The last gear wheel of a slow feeder drive turns at 13.2 r/min and must pass up to 2.9 kN m to its shaft, running in oil. It meshes at 176 mm centres with a hardened pinion of 17 teeth, module 4 and 20°, whose teeth run from 6 mm below to 73 mm above a shoulder on the wheel's shaft; above that shoulder the shaft is 65.04 mm across, with an 18 × 11 × 63 mm key sunk by 7 mm and centred 35 mm up. Another wheel turns 6 mm below the shoulder, the cover starts 82 mm above it, the housing leaves a radius of 150 mm, and 150 wheels are needed a year.

The centre distance leaves 71 teeth, 292 mm across the tips. At 2.9 kN m the tooth load is 20.4 kN. On a 70 mm face it bends the teeth with about 170 MPa, but presses the flanks with about 1.1 GPa, so the wheel is 42CrMo4 with hardened teeth.

A solid disc would waste steel. A casting with a 24 mm web between hub and rim saves some 12 kg and leaves about 18 mm of rim under the teeth. It is turned, broached and hobbed, and the bore is ground after hardening.

The hub is 110 mm across at the web and as long as the face. Its bore of 65 mm is a 0.04 mm press fit, which passes roughly 2 kN m by friction. The key takes the rest; alone it would be pressed with nearly 500 MPa.

The part in CadQuery (millimetres):

```python
"""Main wheel."""

from math import acos, cos, degrees, pi, radians, sin, tan
import cadquery as cq

DRAFT = 1.5


def polar(r, angle):
    return cq.Vector(r * cos(radians(angle)), r * sin(radians(angle)), 0)


STAGE_3 = (4, 17, 71)
BACKLASH = 0.15
WHEEL_3_W = 70
WHEEL_3_TIP = STAGE_3[0] * (STAGE_3[2] + 2)
SEAT_3 = 65
KEY_3 = (18, 11, 63, 7)


def gear(module, count, width):
    """Involute teeth of 20 degrees with rounded roots, one of them on +x."""
    pitch = module * count / 2
    base, root, tip = pitch * cos(radians(20)), pitch - 1.25 * module, pitch + module
    involute = lambda r: tan(acos(min(base / r, 1))) - acos(min(base / r, 1))
    half = lambda r: degrees((pi * module / 2 - BACKLASH) / (2 * pitch) + involute(pitch) - involute(r))
    foot = root + module * (0.53 - sin(acos(min(base / root, 1))))
    toe = half(foot) + degrees(0.42 * module / root)

    flank = cq.Edge.makeSpline([polar(r, half(r)) for r in (foot + (tip - foot) * k / 6 for k in range(7))])
    fillet = cq.Edge.makeTangentArc(flank.startPoint(), flank.tangentAt(0) * -1, polar(root, toe))
    tooth = [
        fillet.mirror("XZ"),
        flank.mirror("XZ"),
        cq.Edge.makeThreePointArc(polar(tip, -half(tip)), polar(tip, 0), polar(tip, half(tip))),
        flank,
        fillet,
        cq.Edge.makeThreePointArc(polar(root, toe), polar(root, 180 / count), polar(root, 360 / count - toe)),
    ]
    outline = cq.Wire.assembleEdges(
        [e.rotate(cq.Vector(0, 0, 0), cq.Vector(0, 0, 1), 360 * k / count) for k in range(count) for e in tooth]
    )
    return cq.Workplane("XY").add(outline).toPending().extrude(width)


def keyway_top(seat, key):
    return seat / 2 - key[3] + key[1] + 0.3


def keyed_bore(seat, key, width):
    keyway = cq.Workplane("XY").box(keyway_top(seat, key), key[0], width, centered=(False, True, False))
    return cq.Workplane("XY").circle(seat / 2).extrude(width).union(keyway)


def webbed(hub_r, hub, web, rim_r, r, rim):
    """A cast wheel, drafted both ways from its middle; hub, web and rim are half heights."""
    lean = rim * tan(radians(DRAFT))
    upper = [(r, 0), (r - lean, rim), (rim_r + lean, rim), (rim_r, web), (hub_r, web), (hub_r - 2, hub), (0, hub)]
    lower = [(x, -y) for x, y in reversed(upper)]
    section = (
        cq.Sketch()
        .polygon(upper + lower)
        .vertices(cq.selectors.BoxSelector((hub_r - 1, -web - 1, -1), (rim_r + 1, web + 1, 1)))
        .fillet(5)
    )
    return cq.Workplane("XZ").placeSketch(section).revolve(360, (0, 0, 0), (0, 1, 0))


def cast_main_wheel(stock=0):
    half_width = WHEEL_3_W / 2 + stock
    return webbed(55, half_width, 12, 118, WHEEL_3_TIP / 2 + 3.5, half_width).translate((0, 0, WHEEL_3_W / 2))


result = (
    gear(STAGE_3[0], STAGE_3[2], WHEEL_3_W)
    .intersect(cast_main_wheel(1))
    .cut(keyed_bore(SEAT_3, KEY_3, WHEEL_3_W))
)
```
